Satellite antennas on a drone's rear arms need a cover that lets their signals through.
- Antenna: 28 mm in diameter and 34 mm high, upright on the mast's top face, which is the datum. Keep at least 4 mm of air around and above it.
- Mast: the top face is 48 mm in diameter. A ring on it, 44 mm outside and 4 mm high, locates the cover. The joint is permanent.
- Nothing metallic or conductive in the cover.
- Drizzle, sunlight, vibration and the draught of a rotor below; no other load.
- Two per drone, 120 a year.

Only the signal and the weather matter here, so the cover is a thin closed cup of PA12, which doesn't conduct. It is sintered with its axis upright, so that it comes out round.

The foot is 48 mm across, flush with the mast. Its 44.2 mm bore slips over the 44 mm ring with 0.1 mm all round for adhesive. Above the foot the cup tapers to 41 mm at a height of 43 mm, with a 4 mm rounded edge that sheds water. Walls run from 1.9 mm at the foot to about 1.7 mm near the top, and the roof is 1.6 mm.

At the antenna's top there is still about 5.6 mm of air to the side, and 7.4 mm above it.

The model, in FreeCAD:

```python
"""Receiver dome."""

import FreeCAD as App
import Part
from FreeCAD import Vector

DOME_HIGH = 43
DOME_D = 48
DOME_TOP_D = 41


def turned(outside):
    """A solid turned about Z through (diameter, place), in rising order."""
    parts = []
    for (d1, z1), (d2, z2) in zip(outside, outside[1:]):
        if d1 == d2:
            parts.append(Part.makeCylinder(d1 / 2, z2 - z1, Vector(0, 0, z1)))
        else:
            parts.append(Part.makeCone(d1 / 2, d2 / 2, z2 - z1, Vector(0, 0, z1)))
    return parts[0].multiFuse(parts[1:]).removeSplitter()


dome = turned([(DOME_D, 0), (DOME_D, 4), (DOME_TOP_D, DOME_HIGH)])
top_edges = [e for e in dome.Edges if abs(e.CenterOfMass.z - DOME_HIGH) < 0.01]
dome = dome.makeFillet(4, top_edges)
dome = dome.cut(turned([(DOME_D - 3.8, 0), (DOME_D - 3.8, 5), (DOME_TOP_D - 2.6, DOME_HIGH - 4), (DOME_TOP_D - 7, DOME_HIGH - 1.6)]))

result = dome
Part.show(result)
```
